Main deck of a four-rotor camera drone; it also guards the blade tips. Datum: craft centre, mm, forward −y.
- Motors below at (±60,±60): four M3 on a 16 mm circle, on the x and y directions; 5.5 relief; 104 mm propellers; 9 N up each.
- M3 posts: (±114.8,±34.4), (±102.8,±102.8), (±34.4,±114.8), (±48,0), (±15.3,−103). M2.5 posts: (±24.5,±11.6).
- M3 holders: (±8.4,31.2), (±7.5,−30.2), (±5,−74.3).
- M2 holders: (±71,0), (±21.6,110). Aerials, 2 mm: (±17,120.2).
- Boards: M2, 18 from centre on both axes; spare M3 squares of 20, 30.5, and 30.5 turned 45°.
- Battery socket, 15.8 × 8.2, at (0,100.4), M2 at x ±10.5. Its leads run forward below, tied at y 68 and 78, with a spare place at 88.
- Side antennas below, x 88 to 106, need open space above.
Pack: 10 N down. Action camera: 7 N at y −88. Price matters. 300 a year.

One flat sheet can carry the motors, the guard rings and the deck, so I rout it from 3 mm phenolic laminate. It costs less than carbon, insulates, and lets the antennas' signal through. It is also far less stiff, so flex needs a flight test.

Openings of 112 mm leave 4 mm round the blades, inside rings that are 4 mm wide along the outside. Each motor has a 26 mm pad on five spokes: two of 5 mm toward the plate's centre, and three of 3.2 mm to the ring, which end at posts. If the two inner spokes took all the thrust, they would see 9 × 56 / 15 = 34 MPa, about a third of the laminate's strength.

The front spine is 17.2 mm wide with four pairs of chevron windows. The rear one has a 21.6 mm deck between two rails, with slots for the ties and a window over the battery leads. The sides are open above the antennas. Inner corners are rounded for the cutter, down to 0.8 mm radius.

CAD program (FreeCAD, mm):

```python
"""Top plate."""

import math
import FreeCAD as App
import Part
from FreeCAD import Vector

PLATE_T = 3
M2_CLEAR, M25_CLEAR, M3_CLEAR = 2.2, 2.7, 3.2
CORNER_R = 1.1
SMALL_R = 0.8
MOTOR_XY = 60
QUADRANTS = [(1, -1), (-1, -1), (-1, 1), (1, 1)]  # front left, front right, rear right, rear left
OPENING_R = 56
RING_R = 60
INNER_RING_R = 59.3
RIM_R = 60.5
RIM_ANGLES = (-25, 45, 115)
BOSS_R = 3.7
PAD_R = 13
SPOKE_W = 3.2
ARM_W = 5
ARM_ANGLE = 238
ARM_SHIFT = 3
SPOKE_FILLET = 3.5
MOTOR_SCREW_R = 8  # the 16 x 16 motor pattern: four M3 on a 16 mm circle
MOTOR_RELIEF_D = 5.5
WAIST_X = 111.3
WAIST_R = 70
BRIDGE_W = 3.9
SIDE_TIP = (111.8, 28.8)
SIDE_APEX_X, SIDE_APEX_R = 78, 3
SPAR_SCREW_X = 48
POD_SCREW_X = 71
STACK_PITCH = 25.5  # the 25.5 x 25.5 board pattern, M2, turned through 45 degrees
STACK_R = STACK_PITCH / math.sqrt(2)
STACK_PLACES = [(STACK_R, 0), (0, STACK_R), (-STACK_R, 0), (0, -STACK_R)]
SPARE_PITCHES = (20, 30.5)  # the 20 x 20 and 30.5 x 30.5 board patterns, M3
STRAP_SCREW = (24.5, 11.6)
REAR_SCREW = (8.4, 31.2)
FRONT_SCREW = (7.5, -30.2)
TIE_HOLE = (-6.1, -33.7)
SPINE_HALF = 8.6
CHEVRON_X = (1.2, 6.5)
CHEVRON_Y, CHEVRON_H, CHEVRON_DROP, CHEVRON_PITCH, CHEVRONS = -36.8, 4.3, 4, 8.7, 4
FORK_SCREW = (5, -74.3)
FORK_EAR_R = 4.8
CHEEK_SCREW = (15.3, -103)
NOTCH_HALF, NOTCH_Y, NOTCH_R = 11, -98, 8
FRONT_Y = -110
FRONT_SWEEP = (14.5, 22)  # x of its centre, radius
RAIL_X, RAIL_FROM = (14.6, 18), 35
DECK_HALF = 10.8
RAIL_SLOT_Y = (39.3, 92)
LEAD_WINDOW = [(-8.2, 39.3), (8.2, 39.3), (0, 56)]
TRUSS_WINDOW = [(2.6, 57.5), (7.3, 49.6), (7.3, 57.5)]
TIE_X, TIE_Y, TIE_SLOT = 7.4, (68, 78, 88), (1.6, 4)
SOCKET_Y = 100.4
SOCKET_WINDOW = (16.4, 8.6)  # passes the body of the XT60 socket
SOCKET_SCREW_X = 10.5
REAR_Y = 107.5
EAR_X = 13
AERIAL_AT = (17, 120.2)
AERIAL_SCREW = (21.6, 110)
EAR_BAY = (27, 118, 3.8)


def polar(radius, angle, centre=(0, 0)):
    return centre[0] + radius * math.cos(math.radians(angle)), centre[1] + radius * math.sin(math.radians(angle))


def both_sides(x, y):
    return [(x, y), (-x, y)]


def four_ways(x, y):
    return [(sx * x, sy * y) for sx, sy in QUADRANTS]


def with_mirror(half):
    """The +x half of an outline, front to rear, closed by its mirror image."""
    return [*half, *((-x, *rest) for x, *rest in reversed(half))]


def belt(wheels):
    """The face inside a belt laid anticlockwise round wheels (x, y, r); a negative r is a hollow, 0 a sharp corner."""
    runs = []
    for (x0, y0, r0), (x1, y1, r1) in zip(wheels, [*wheels[1:], wheels[0]]):
        heading = math.degrees(math.atan2(y1 - y0, x1 - x0) - math.asin((r1 - r0) / math.hypot(x1 - x0, y1 - y0)))
        runs.append((polar(r0, heading - 90, (x0, y0)), polar(r1, heading - 90, (x1, y1)), heading))
    edges = []
    for (start, end, heading), (onward, _, next_heading), (x, y, r) in zip(runs, [*runs[1:], runs[0]], [*wheels[1:], wheels[0]]):
        edges.append(Part.LineSegment(Vector(*start, 0), Vector(*end, 0)).toShape())
        if math.dist(end, onward) > 1e-6:
            turn = (next_heading - heading) % 360 if r > 0 else -((heading - next_heading) % 360)
            middle = polar(r, heading - 90 + turn / 2, (x, y))
            edges.append(Part.Arc(Vector(*end, 0), Vector(*middle, 0), Vector(*onward, 0)).toShape())
    return Part.Face(Part.Wire(edges))


def through(face):
    """A cutter that passes right through the plate."""
    return face.translated(Vector(0, 0, -PLATE_T)).extrude(Vector(0, 0, 3 * PLATE_T))


def disc(centre, radius, seam=0):
    """A round cutter with its seam at the given angle."""
    cylinder = Part.makeCylinder(radius, 3 * PLATE_T, Vector(0, 0, -PLATE_T))
    return cylinder.rotated(Vector(0, 0, 0), Vector(0, 0, 1), seam).translated(Vector(*centre, 0))


def bar(start, length, width, angle):
    """A straight cutter from the middle of its end."""
    box = Part.makeBox(length, width, 3 * PLATE_T, Vector(0, -width / 2, -PLATE_T))
    return box.rotated(Vector(0, 0, 0), Vector(0, 0, 1), angle).translated(Vector(*start, 0))


def upright_edges(shape):
    return [e for e in shape.Edges if e.BoundBox.ZLength > PLATE_T]


def rounded(corners, radius):
    points = [Vector(x, y, 0) for x, y in corners]
    prism = through(Part.Face(Part.makePolygon([*points, points[0]])))
    return prism.makeFillet(radius, upright_edges(prism))


def rounded_rectangle(x, y, width, height, radius):
    dx, dy = width / 2, height / 2
    return rounded([(x - dx, y - dy), (x + dx, y - dy), (x + dx, y + dy), (x - dx, y + dy)], radius)


MOTOR = (MOTOR_XY, MOTOR_XY)
RIM_SIDE, RIM_CORNER, RIM_END = (polar(RIM_R, angle, MOTOR) for angle in RIM_ANGLES)
RIM_PLACES = [place for boss in (RIM_SIDE, RIM_END) for place in four_ways(*boss)]
CORNER_PLACES = four_ways(*RIM_CORNER)
MOTOR_SCREW_PLACES = [polar(MOTOR_SCREW_R, 90 * k, motor) for motor in four_ways(*MOTOR) for k in range(4)]
ARM_START = polar(ARM_SHIFT, ARM_ANGLE + 90, MOTOR)


def rim_wheels():
    """The outside of the two rings at +x, front to rear."""
    rear = [(*RIM_SIDE, BOSS_R), (*MOTOR, RING_R), (*RIM_CORNER, BOSS_R), (*MOTOR, RING_R), (*RIM_END, BOSS_R)]
    return [*((x, -y, r) for x, y, r in reversed(rear)), (WAIST_X + WAIST_R, 0, -WAIST_R), *rear]


def side_window(apex):
    """The opening between two rings and their bridge."""
    x, y = SIDE_TIP
    return through(belt([*apex, (MOTOR_XY, -MOTOR_XY, -INNER_RING_R), (x, -y, CORNER_R), (WAIST_X + WAIST_R, 0, -WAIST_R - BRIDGE_W),
                         (x, y, CORNER_R), (*MOTOR, -INNER_RING_R)]))


def window_radius(edge):
    """The fillet radius for a corner of a rotor window."""
    x, y = edge.CenterOfMass.x, edge.CenterOfMass.y
    at_pad, at_rail = math.dist((x, y), MOTOR) < 2 * PAD_R, abs(x - RAIL_X[1]) < 0.01 and y < MOTOR_XY
    return CORNER_R if at_pad else 2 * CORNER_R if at_rail else SPOKE_FILLET


def rotor_windows(front):
    """The five openings between the spokes of one motor, drawn in the quarter +x +y."""
    # the seams of the round cutters lie where a spoke or the spine covers them
    blank = disc(MOTOR, OPENING_R, RIM_ANGLES[1])
    if front:
        blank = blank.fuse(disc((SPINE_HALF, RAIL_FROM + 1), ARM_W))  # squares the corner between spine and arm
    solid_parts = [disc(MOTOR, PAD_R, RIM_ANGLES[1])]
    solid_parts += [bar(MOTOR, RING_R, SPOKE_W, angle) for angle in RIM_ANGLES]
    for start, angle in ((ARM_START, ARM_ANGLE), (ARM_START[::-1], 90 - ARM_ANGLE)):
        solid_parts.append(bar(start, RING_R, ARM_W, angle))
    solid_parts.append(Part.makeBox(SPINE_HALF if front else RAIL_X[1], 2 * RING_R, 3 * PLATE_T,
                                    Vector(0, 0 if front else RAIL_FROM, -PLATE_T)))
    if front:
        solid_parts.append(disc((FORK_SCREW[0], -FORK_SCREW[1]), FORK_EAR_R, 180))
    windows = []
    for window in blank.cut(solid_parts).removeSplitter().Solids:
        # rim corners first, pad corners last, so that no new edge is taken for a corner
        for radius in (SPOKE_FILLET, 2 * CORNER_R, CORNER_R):
            edges = [e for e in upright_edges(window) if window_radius(e) == radius]
            if edges:
                window = window.makeFillet(radius, edges)
        windows.append(window)
    return windows


def top_plate_holes():
    """Drilled holes, by diameter."""
    spare = [place for pitch in SPARE_PITCHES for place in four_ways(pitch / 2, pitch / 2)] + [polar(SPARE_PITCHES[1] / math.sqrt(2), 90 * k) for k in range(4)]
    return {
        M2_CLEAR: [*STACK_PLACES, TIE_HOLE, *both_sides(POD_SCREW_X, 0), *both_sides(*AERIAL_SCREW), *both_sides(*AERIAL_AT), *both_sides(SOCKET_SCREW_X, SOCKET_Y)],
        M25_CLEAR: four_ways(*STRAP_SCREW),
        M3_CLEAR: [*RIM_PLACES, *CORNER_PLACES, *MOTOR_SCREW_PLACES, *both_sides(SPAR_SCREW_X, 0), *both_sides(*REAR_SCREW), *both_sides(*FRONT_SCREW),
                   *both_sides(*FORK_SCREW), *both_sides(*CHEEK_SCREW), *spare],
        MOTOR_RELIEF_D: four_ways(*MOTOR)}


lip_r = 2.5
outline = with_mirror([
    (NOTCH_HALF - NOTCH_R, NOTCH_Y - NOTCH_R, -NOTCH_R), (NOTCH_HALF + lip_r, FRONT_Y + lip_r, lip_r),
    (FRONT_SWEEP[0], FRONT_Y - FRONT_SWEEP[1], -FRONT_SWEEP[1]), *rim_wheels(),
    (*EAR_BAY[:2], -EAR_BAY[2]), (*AERIAL_AT, AERIAL_AT[0] - EAR_X), (EAR_X - CORNER_R, REAR_Y + CORNER_R, -CORNER_R)])
inner, outer = CHEVRON_X
chevron = [(inner, -CHEVRON_DROP), (inner, -CHEVRON_DROP - CHEVRON_H), (outer, -CHEVRON_H), (outer, 0)]
plate = belt(outline).extrude(Vector(0, 0, PLATE_T))

openings = [window.mirror(Vector(0, 0, 0), Vector(0, 1, 0)) for window in rotor_windows(front=True)]
openings += rotor_windows(front=False)
openings.append(side_window([(SIDE_APEX_X, 0, SIDE_APEX_R - 0.4)]))
for k in range(CHEVRONS):
    openings.append(rounded([(x, y + CHEVRON_Y - k * CHEVRON_PITCH) for x, y in chevron], SMALL_R))
openings.append(rounded_rectangle((DECK_HALF + RAIL_X[0]) / 2, sum(RAIL_SLOT_Y) / 2,
                                  RAIL_X[0] - DECK_HALF, RAIL_SLOT_Y[1] - RAIL_SLOT_Y[0], CORNER_R))
openings.append(rounded(TRUSS_WINDOW, SMALL_R))
slot_r, slot_reach = TIE_SLOT[0] / 2, (TIE_SLOT[1] - TIE_SLOT[0]) / 2
for y in TIE_Y:
    openings.append(through(belt([(TIE_X, y - slot_reach, slot_r), (TIE_X, y + slot_reach, slot_r)])))
openings += [opening.mirror(Vector(0, 0, 0), Vector(1, 0, 0)) for opening in openings]
openings.append(rounded(LEAD_WINDOW, SMALL_R))
openings.append(rounded_rectangle(0, SOCKET_Y, *SOCKET_WINDOW, SMALL_R))
plate = plate.cut(openings)

holes = [disc(place, diameter / 2) for diameter, places in top_plate_holes().items() for place in places]
plate = plate.cut(holes)

result = plate.removeSplitter()
Part.show(result)
```
